- Passes the turning of a hand ring to the screw that lifts a wafer stage. One ring turn must give four screw turns.
- Datum: lift axis, and the seat on which the part turns, z 0.
- Housing: bore Ø46 to z 3.5, then Ø54 to z 10. There a fixed retainer begins, 3 mm thick, bore Ø48.5.
- A fixed guide neck, Ø34, stands through the middle.
- Pinion on the screw: stainless steel, 18 teeth, module 0.7, 20°, z 5 to 9.8, axis 31.5 mm away.
- Hand ring: underside at z 13.3, with a Ø48 socket up to z 21; four M2.5 countersunk screws from above at radius 21.
- A thumb screw with a Ø4 tip presses inward at z 2.5 to lock the height.
- Loads: about 0.2 N m of turning, an estimate; a hand may press 130 N down on the ring's handles, 76 mm out.
- PTFE grease; 30 a year.

Four screw turns to one ask for 4 × 18 = 72 teeth, which at module 0.7 also gives the 31.5 mm between axes. Phosphor bronze is chosen because it doesn't gall on a stainless pinion. The blank is turned from hollow bar and hobbed, with no special tool for 30 a year.

Below the teeth a drum, Ø45.95 × 5 mm, runs in the Ø46 bore and gives the thumb screw a plain surface, so locking never marks a tooth. Above them a Ø48 hub rises to z 21 and centres the hand ring. The tooth roots lie at Ø48.65, so the hob runs out over hub and drum without cutting them.

The teeth end 0.2 mm under the retainer and reach 1.65 mm beneath it. When a hand tips the ring over the drum's edge, that overlap holds about 130 × (76 − 23)/(23 + 25) = 144 N.

The Ø34.6 bore clears the guide neck by 0.3 mm all round, so turning the ring doesn't rub on the stage's guide.

CAD program (CadQuery, mm):

```python
"""Lift gear. It carries the height ring and turns the lift screw."""

import math
import cadquery as cq

PITCH = {2: 0.4, 2.5: 0.45, 3: 0.5, 4: 0.7, 5: 0.8, 6: 1, 8: 1.25}
DRILL_POINT = 0.3  # height of a 118 degree point, times the diameter
PILOT = 0.03
RUN = 0.05
EDGE = 0.4
SIDES = (-1, 1)
CORNERS = (45, 135, 225, 315)
NECK_ROOM = 34.6
MODULE = 0.7
GEAR_TEETH = 72
PRESSURE_ANGLE = 20
BACKLASH = 0.06
TEETH_T = 4.8
GEAR_DRUM = 46
GEAR_DRUM_L = 5
GEAR_HUB = 48
GEAR_H = 21
GEAR_SCREW_R = 21


def circle(radius, angles):
    return [(radius * math.cos(math.radians(a)), radius * math.sin(math.radians(a))) for a in angles]


GEAR_SCREWS = circle(GEAR_SCREW_R, CORNERS)
GEAR_THREADS = [([(x, y, GEAR_H) for x, y in GEAR_SCREWS], 2.5, 6.5)]


def tap(m, depth):
    """Blind thread; the core hole goes two pitches further."""
    core = m - PITCH[m]
    end = depth + 2 * PITCH[m]
    return (
        cq.Workplane("XZ")
        .polyline([
            (0, 0),
            (m / 2, 0),
            (m / 2, -depth),
            (core / 2, -depth),
            (core / 2, -end),
            (0, -end - DRILL_POINT * core),
        ])
        .close()
        .revolve(360, (0, 0, 0), (0, 1, 0))
    )


def tap_all(part, threads):
    for places, m, depth in threads:
        for place in places:
            part = part.cut(tap(m, depth).translate(place))
    return part


def gear_outline(teeth, z):
    """Involute spur teeth on the level z; one stands on the x axis."""
    pitch = MODULE * teeth / 2
    base, root, tip = pitch * math.cos(math.radians(PRESSURE_ANGLE)), pitch - 1.25 * MODULE, pitch + MODULE
    step = 2 * math.pi / teeth

    def involute(radius):
        angle = math.acos(min(1, base / radius))
        return math.tan(angle) - angle

    def polar(radius, angle):
        return radius * math.cos(angle), radius * math.sin(angle)

    def flank(radius, side, turn):
        half = (math.pi * MODULE / 2 - BACKLASH) / (2 * pitch) + involute(pitch) - involute(radius)
        return polar(radius, turn + side * half)

    outline = cq.Workplane("XY", origin=(0, 0, z)).moveTo(*flank(root, -1, 0))
    for i in range(teeth):
        turn = i * step
        right, left = [[flank(root + (tip - root) * k / 6, side, turn) for k in range(7)] for side in SIDES]
        outline = (
            outline
            .spline(right[1:], includeCurrent=True)
            .threePointArc(polar(tip, turn), left[-1])
            .spline(left[-2::-1], includeCurrent=True)
            .threePointArc(polar(root, turn + step / 2), flank(root, -1, turn + step))
        )
    return outline.close()


gear = (
    cq.Workplane("XY")
    .circle((GEAR_DRUM - RUN) / 2)
    .extrude(GEAR_DRUM_L)
    .faces("<Z").edges().chamfer(EDGE)
    .union(
        cq.Workplane("XY", origin=(0, 0, GEAR_DRUM_L))
        .circle((GEAR_HUB - PILOT) / 2)
        .extrude(GEAR_H - GEAR_DRUM_L)
        .faces(">Z").edges().chamfer(EDGE)
    )
    .union(gear_outline(GEAR_TEETH, GEAR_DRUM_L).extrude(TEETH_T))
    .cut(cq.Workplane("XY").circle(NECK_ROOM / 2).extrude(GEAR_H))
)
gear = tap_all(gear, GEAR_THREADS)

result = gear
```
